A 1,120 kg truck battery rolls out sideways through an opening in the chassis wall. We want a stop that keeps it in whenever nobody is changing it, even with the door off. One person must be able to set and remove it without tools.

Heights are from the opening's sill. The battery's underside is 6.5 above it, and its flat side stands 32 inside the wall. A pocket is welded to the wall's inner face, with its top 62 below the sill. It is 38 deep and open below, with a slot 122 long and 27 wide against the wall. The opening is wide and tall enough to lift things out through it. Allow 4 kN of push from the battery. 40 a year.

A plate that simply drops into the pocket needs no tools and no moving parts. It is 25.4 mm S355, laser-cut, which fits the 27 slot and leaves about 6 mm to the battery.

The 120 wide tongue has tapered corners to find the slot, and reaches 10 below the pocket. Above it, the plate widens to 200, and these shoulders rest on the pocket's top. The plate ends 120 above the sill, so it overlaps the battery by about 113.

When the battery pushes, the plate leans on the wall below the sill, and the pocket holds its tongue. With all 4 kN at the top edge, the bending stress at the sill is 480 N m / 21,500 mm³ = 22 MPa.

A 120 x 36 slot near the top takes a hand. The lock weighs about 7.5 kg.

The part in CadQuery (millimetres):

```python
"""Battery lock."""

import cadquery as cq

T25 = 25.4
T38 = 38.1
LOCK_POCKET_Z, LOCK_TONGUE, LOCK_HALF, LOCK_TOP = 200, 120, 100, 420


def make_battery_lock():
    """Dropped into its pocket, it stands across the battery's way whether the door is on or off. Drawn flat: y is the height above the ground, and the opening's sill is at y = 300."""
    shoulder, tongue = LOCK_POCKET_Z + T38, LOCK_TONGUE / 2
    plate = (
        cq.Workplane("XY", origin=(0, shoulder, 0))
        .box(2 * LOCK_HALF, LOCK_TOP - shoulder, T25, centered=(True, False, False))
        .edges("|Z and >Y")
        .fillet(25)
        .edges("|Z and <Y")
        .fillet(3)
    )
    tongue_pad = (
        cq.Workplane("XY")
        .polyline(
            [
                (tongue, shoulder),
                (tongue, LOCK_POCKET_Z),
                (tongue - 6, LOCK_POCKET_Z - 10),
                (6 - tongue, LOCK_POCKET_Z - 10),
                (-tongue, LOCK_POCKET_Z),
                (-tongue, shoulder),
            ]
        )
        .close()
        .extrude(T25)
    )
    hand_hold = cq.Workplane("XY").center(0, LOCK_TOP - 38).slot2D(120, 36).extrude(T25)  # hand hold
    return plate.union(tongue_pad).cut(hand_hold)


result = make_battery_lock()
```
